This piece closes the rear of a vane pump's housing and leads the oil of one pumping section to its outlet. Distances x run from the joint face, away from the housing.

- Housing: recess 100 mm across and 3.5 deep; four M12 threads, 28 deep, on a 134 mm circle, at 45° to the outlet. An O-ring 102 x 3 seals the joint.
- Outlet plate, on the same axis: rim 82.6 across up to x = 13, step 76.7 across up to 17.5, hub 47.15 across up to 35.8. A 3.5 mm square seal lies round the step, an O-ring round the hub at x = 28 to 33.
- The plate delivers oil at 172 bar between these seals. Inlet oil must reach its rim up to x = 6.
- Outlet: SAE J518 code 61, 3/4 in, M10 threads 22.2 (along x) by 47.6; face 93 from the axis, centre at x = 31.
- 2,000 a year.

The cover must hold 172 bar and guide a plate in two bores on one axis. Cast iron GJL-300, sand cast, lets a core form the pressure gallery and the duct that rises from it to the port; bores, faces and threads are then machined.

The pressure acts between an 82.7 mm rim bore and a 47.25 mm hub bore: 3,600 mm² x 17.2 MPa = 62 kN. Four M12 screws take 15.5 kN each, and tightening to 64 N m gives about 27 kN. Their heads are sunk, on seats 39 mm from the joint.

A 99.94 mm spigot centres the cover. Inside it, a mouth 95 mm across, which ends at x = 7, lets inlet oil round the plate's rim. The seal's shoulder is at x = 18, which leaves the plate 0.5 mm of end play. The joint groove is 2.3 deep and squeezes the 3 mm cord by 23%. The outlet's boss runs on round the well behind the hub.

The part in build123d (millimetres):

```python
"""Cover."""

from functools import cache
from math import acos, radians, tan
from types import SimpleNamespace
from build123d import *

DRAFT, BLEND, RAW = 1.2, 3, 6  # castings: draft, inside radius, and how far a form runs past its machined faces
PLAY = 0.1  # cartridges in their bores
BODY_L = 80
HOUSING_L = 170
LUG_CIRCLE = 67
LUG_R = 15
COVER_BOLT = SimpleNamespace(d=12, length=60, hole=13.5, sink_d=20, sink=12, thread=28, drill=10.2, depth=33)
COVER = [(63.4, 0, 200), (62.1, 62.4, LUG_R)]
REAR_PAD = [(43.5, 99), (45.6, 0, 100), (44.6, -45, 36)]  # one side; it runs on round the hub's well
COVER_L, COVER_TURN, REAR_PAD_L, REAR_PAD_R = 51, 45, 60, 11
SPIGOT_D, SPIGOT_L, SPIGOT_PLAY = 100, 3, 0.06  # centres the cover in the housing
REAR_PORT = SimpleNamespace(x=31, z=93, d=19, floor=50, bolts=(22.2, 47.6), tap=10, thread=22, drill=8.5, depth=26)
REAR_DUCT = [(24, 27, 3, 17, 2.5), (REAR_PORT.x, 53, 10.5, 10.5, 10)]
REAR = SimpleNamespace(
    face=249, hand=-1, d=82.6, width=27, minor=29, major=32, window=[(7, 0, 1.6), (0, 3.2, 9)],
    inlet_t=18, outlet_l=36.8, rim=14, gallery_r=36, hub_d=47.15, gallery=7, bore=24, port_r=27.5, feed_w=2,
    teeth=20, slot=2, root_r=18, feed_r=24, hole=3, balance=2, side_play=0.03,
    vane_h=10.5, notch_w=7, notch_h=5, insert_h=6.2, slot_play=0.025,
    bolt_r=36.5, screw=4, screw_l=45, tap_drill=3.3, sink_d=7.5, sink=6, pin=4, pin_l=55, hub_ring=42, joint_ring=102)
GROOVE_DEPTH = 2.3
GROOVE_W = 4
STEP_H = 4.5
END_PLAY = 0.5
LEAN = tan(radians(DRAFT))
COVER_X = BODY_L + HOUSING_L
LOW = (Align.CENTER, Align.CENTER, Align.MIN)
HIGH = (Align.CENTER, Align.CENTER, Align.MAX)


def outline(corners, plane=Plane.XY):
    """A sketch through corners (u, v), each rounded if it has a radius as well."""
    points, ends = [Vector(c[:2]) for c in corners], []
    with BuildSketch(plane) as sketch:
        with BuildLine():
            for i, (corner, at) in enumerate(zip(corners, points)):
                back, on = (points[i - 1] - at).normalized(), (points[(i + 1) % len(points)] - at).normalized()
                cut = corner[2] / tan(acos(back.dot(on)) / 2) if len(corner) > 2 else 0
                ends.append((at + back * cut, at + on * cut))
                if cut:
                    TangentArc(*ends[-1], tangent=-back)
            for a, b in zip(ends, ends[1:] + ends[:1]):
                Line(a[1], b[0])
        make_face()
    return sketch.sketch


def fourfold(quarter):
    half = quarter + [(-u, v, *r) for u, v, *r in quarter[::-1] if u]
    return half + [(u, -v, *r) for u, v, *r in half[::-1] if v]


def slab(start, end, plane=Plane.XZ, reach=130):
    """All between two places on the plane's first axis, with draft both ways along its second."""
    lean = reach * LEAN
    corners = [(start, 0, 200), (start + lean, -reach), (end - lean, -reach), (end, 0, 200), (end - lean, reach), (start + lean, reach)]
    return extrude(outline(corners, plane), 200, both=True, mode=Mode.PRIVATE)


def across(x, way=1):
    """The plane across the shaft at x, facing rearward or forward."""
    return Plane((x, 0, 0), x_dir=(0, 0, 1), z_dir=(way, 0, 0))


def sink(d, depth):
    Cylinder(d / 2, depth, align=HIGH, mode=Mode.SUBTRACT)


def cut_port(port):
    split(bisect_by=Plane.XY.offset(port.z), keep=Keep.BOTTOM)
    with Locations((port.x, 0, port.z)):
        sink(port.d, port.z - port.floor)
        with GridLocations(*port.bolts, 2, 2):
            sink(port.tap, port.thread)
            sink(port.drill, port.depth)


def duct(rows):
    """Cored: it leaves the pressure gallery wide and flat, and rises to the port at the port's section."""
    with BuildPart() as room:
        loft([outline(fourfold([quarter]), Plane((x, 0, z))) for x, z, *quarter in rows])
        fillet(room.faces().filter_by(Axis.Z).edges(), BLEND - 1)
    return room.part


def outlet_bore(c, mouth, face):
    """(x, r) from the joint face inward: bore of the plate's rim, seal shoulder, pressure gallery, bore of the hub."""
    rim, hub, way = (c.d + PLAY) / 2, (c.hub_d + PLAY) / 2, -c.hand
    shoulder = face + way * (c.rim + STEP_H + END_PLAY)
    floor = shoulder + way * c.gallery
    return [(mouth, rim + 0.8), (mouth + way * 2, rim), (shoulder, rim), (shoulder, c.gallery_r), (floor, c.gallery_r, BLEND + 1), (floor, hub + 0.8), (floor + way * 2, hub)]


def cut_joint_groove(c, plane):
    with BuildSketch(plane) as groove:
        Circle(c.joint_ring / 2 + GROOVE_W)
        Circle(c.joint_ring / 2, mode=Mode.SUBTRACT)
    extrude(groove.sketch, -GROOVE_DEPTH, mode=Mode.SUBTRACT)


COVER_FLOOR, SUCTION_R, SUCTION_L = 39, 47.5, 7  # inlet oil reaches the rear outlet plate through a wide mouth
SPIGOT = [(-SPIGOT_L, SPIGOT_D / 2 - 0.5), (0.8 - SPIGOT_L, (SPIGOT_D - SPIGOT_PLAY) / 2), (0, (SPIGOT_D - SPIGOT_PLAY) / 2)]
COVER_BORE = [(-SPIGOT_L, SUCTION_R), (SUCTION_L, SUCTION_R)] + outlet_bore(REAR, SUCTION_L, REAR.face - COVER_X) + [(COVER_FLOOR, (REAR.hub_d + PLAY) / 2)]
COVER_WELL = [(COVER_FLOOR, 21), (COVER_FLOOR + 6, 21, BLEND), (COVER_FLOOR + 6, 0)]  # as cored


@cache
def cover_form():
    with BuildPart() as form:
        extrude(outline(fourfold(COVER), Plane.YZ.offset(-RAW - SPIGOT_L)), COVER_L + 2 * RAW + SPIGOT_L)
        add(slab(-3 * RAW, COVER_L + 1), mode=Mode.INTERSECT)
        fillet(form.edges(Select.NEW), BLEND + 2)
        with BuildPart() as pad:
            extrude(outline(REAR_PAD[::-1] + [(-u, *rest) for u, *rest in REAR_PAD], Plane.YZ), 2 * COVER_L)
            add(slab(REAR_PORT.x - REAR_PAD_L / 2, REAR_PORT.x + REAR_PAD_L / 2), mode=Mode.INTERSECT)
            fillet(pad.edges(Select.NEW).filter_by_position(Axis.Z, -REAR_PORT.z, REAR_PORT.z), REAR_PAD_R)
        fillet(form.edges(Select.NEW), BLEND)
    return form.part


with BuildPart() as cover:
    add(cover_form())
    split(bisect_by=Plane.YZ)
    revolve(outline([(-SPIGOT_L, 0), *SPIGOT, (0, 0)]), Axis.X)
    revolve(outline([(-SPIGOT_L, 0), *COVER_BORE, *COVER_WELL]), Axis.X, mode=Mode.SUBTRACT)
    with Locations(across(COVER_L - COVER_BOLT.sink)), PolarLocations(LUG_CIRCLE, 4, COVER_TURN):
        sink(COVER_BOLT.hole, COVER_L)
        Cylinder(COVER_BOLT.sink_d / 2, COVER_L, align=LOW, mode=Mode.SUBTRACT)
    cut_joint_groove(REAR, across(0, -1))
    add(duct(REAR_DUCT), mode=Mode.SUBTRACT)
    cut_port(REAR_PORT)

result = cover.part
```
